Six sheets of one outline, 3 mm high together, form the stator core of a single-phase fan motor. At 200,000 motors that makes 1.2 million sheets a year. The core is glued on a 6.6 mm brass tube, and a four-pole ring magnet with an 18 mm bore turns round it on the same axis. Four coils, 1.4 mm thick over 0.6 mm plastic liners, are wound on the core after the sheets are joined, from outside with 0.12 mm wire. The driver reverses the current at each magnet pole. The motor has to start from rest every time, always clockwise seen from above, with no help from the driver in finding its direction.

An even air gap would let the magnet come to rest where the coils give no torque. So each of the four pole shoes is cut to a circle set 0.5 mm off the axis. The gap then narrows clockwise from 1.0 to about 0.34 mm, and the rotor parks some 10 degrees past the dead point, on the side it should start from. The wide end gives away some torque.

The current reverses all the time, so the core is insulated electrical steel in 0.5 mm sheets, which limits eddy currents. The teeth are 2.4 mm wide on a 9 mm hub. Gaps of 1.2 mm between the shoes let the wire in.

At this volume the stamping die should also join the sheets. Four 1 mm pegs, half-sheared to 0.25 mm at the roots of the teeth, press into the next sheet with 0.02 mm of grip. With pegs on all six sheets, the die would also lock each core to the next one. So every sixth sheet, the top one in the motor, has four 0.98 mm holes right through in place of its pegs and pockets. It holds the pegs of the sheet below and has none of its own. The die needs piercing punches that come down only at every sixth stroke. The program builds both kinds: its result is the pegged sheet, five to a core, and `top_sheet` is the sixth. The bore is 6.7 mm, which leaves room for glue.

The part in CadQuery (millimetres):

```python
"""Lamination."""

import cadquery as cq

TUBE_NECK_D = 6.6
POLES, STATOR_D, SHOE_ID, CORE_D, TOOTH_W, SLOT_W, SHOE_SKEW = 4, 16.7, 14.6, 9, 2.4, 1.2, 0.5
SHEET_T = 0.5
LOCK_D, LOCK_H, LOCK_R, LOCK_GRIP = 1, 0.25, 4.6, 0.02  # half-sheared pegs that lock the sheets together


def lamination_sheet():
    """Each shoe's air gap narrows clockwise from 1 to 0.3, so the rotor parks 10 degrees past its dead point and starts that way."""
    wedge = (
        cq.Workplane("XY", origin=(SLOT_W / 2**0.5, 0, 0))
        .polyline([(0, 0), (STATOR_D, -STATOR_D), (STATOR_D, STATOR_D)])
        .close()
        .extrude(SHEET_T)
    )
    shoe = (
        cq.Workplane("XY", origin=(0, -SHOE_SKEW, 0))
        .circle(STATOR_D / 2)
        .extrude(SHEET_T)
        .cut(cq.Workplane("XY").circle(SHOE_ID / 2).extrude(SHEET_T))
        .intersect(wedge)
    )
    tooth = cq.Workplane("XY").box((SHOE_ID + STATOR_D) / 4, TOOTH_W, SHEET_T, centered=(False, True, False))
    pole = shoe.union(tooth)

    sheet = cq.Workplane("XY").circle(CORE_D / 2).extrude(SHEET_T)
    for i in range(POLES):
        sheet = sheet.union(pole.rotate((0, 0, 0), (0, 0, 1), i * 360 / POLES))
    sheet = sheet.edges("|Z").fillet(SHEET_T / 2)
    return sheet.cut(cq.Workplane("XY").circle(TUBE_NECK_D / 2 + 0.05).extrude(SHEET_T))


pegs = cq.Workplane("XY").polarArray(LOCK_R, 0, 360, POLES).circle(LOCK_D / 2).extrude(SHEET_T + LOCK_H)
pockets = cq.Workplane("XY").polarArray(LOCK_R, 0, 360, POLES).circle((LOCK_D - LOCK_GRIP) / 2).extrude(LOCK_H)

holes = cq.Workplane("XY").polarArray(LOCK_R, 0, 360, POLES).circle((LOCK_D - LOCK_GRIP) / 2).extrude(SHEET_T)

pegged_sheet = lamination_sheet().union(pegs).cut(pockets)  # five in each core
top_sheet = lamination_sheet().cut(holes)  # every sixth; it has no pegs to lock one core to the next

result = pegged_sheet  # top_sheet is a piece of its own
```
